- Joins the two side rails of a wheeled parking stand and carries its post.
- The rails are 50 mm square steel tubes, 592 mm long, with castors 540 mm apart. Their inner faces are 446 mm apart, and only this part and a thin deck join them.
- Datum: mid-plane of the stand, underside of the rails, rear edge of the deck.
- The post, a 50 mm square steel tube, stands 50 mm above the datum on the mid-plane, with its axis 29 mm behind the deck's edge.
- The deck, 2 mm steel sheet and 446 mm wide, meets the front face with its underside 3 mm up.
- Load: about 230 N down the post, and some 15 N m tilting it forward.
- Indoor use. The joined stand is baked at about 190 °C when it is coated.
- 50 a year.

The load is small, so the joints set the section. The deck is thin sheet, so each 592 mm rail relies on one end of this tube. A 100 x 50 mm end spreads its weld over 100 mm of the rail's length, which holds the rails parallel. The 50 mm height brings the top flush with the rails.

I take standard S235 box tube with a 2 mm wall, sawn square to 446 mm so that it fits between the rails. As a beam it sees 230 N x 446 / 4 = 26 N m. Over a section modulus of 10,400 mm³ that is 2.5 MPa.

Once the rails are welded on, both ends are shut. Air trapped inside would swell in the coating oven, so a 5 mm vent is drilled in the middle of the underside, where it isn't seen.

CAD program (build123d, mm):

```python
"""Cross tube, drawn about its middle: X rearward, Y up and Z along its length.
The origin lies on the stand's mid-plane, 25 above the rails' underside and 50 behind the deck's rear edge."""

from build123d import *

MINUS_Y = (0, -1, 0)
TUBE, TUBE_WALL, TUBE_R = 50, 2, 3
RAIL_X = 248
CROSS_WIDTH = 100
CROSS_LENGTH = 2 * RAIL_X - TUBE
VENT_D = 5


def bore(points, face, *steps, lead=0):
    """Stepped holes into a face that looks along `face`: steps of (diameter, depth), and a 45 degree lead-in."""
    profile, top = [(0, 0)], 0
    for diameter, depth in steps:
        profile += [(diameter / 2 + lead, 0), (diameter / 2, -lead)] if lead and not top else [(diameter / 2, -top)]
        profile.append((diameter / 2, -depth))
        top = depth
    section = Face(Wire.make_polygon([(r, 0, z) for r, z in [*profile, (0, -top)]]))
    drill = Solid.revolve(section, 360, Axis.Z)
    add([Plane(origin=point, z_dir=face).location * drill for point in points], mode=Mode.SUBTRACT)


def box_tube(width, length):
    with BuildPart() as tube:
        with BuildSketch():
            RectangleRounded(width, TUBE, TUBE_R)
            RectangleRounded(width - 2 * TUBE_WALL, TUBE - 2 * TUBE_WALL, TUBE_R - TUBE_WALL, mode=Mode.SUBTRACT)
        extrude(amount=length / 2, both=True)
    return tube.part


with BuildPart() as tube:
    add(box_tube(CROSS_WIDTH, CROSS_LENGTH))
    bore([(0, -TUBE / 2, 0)], MINUS_Y, (VENT_D, 2 * TUBE_WALL))

result = tube.part
```
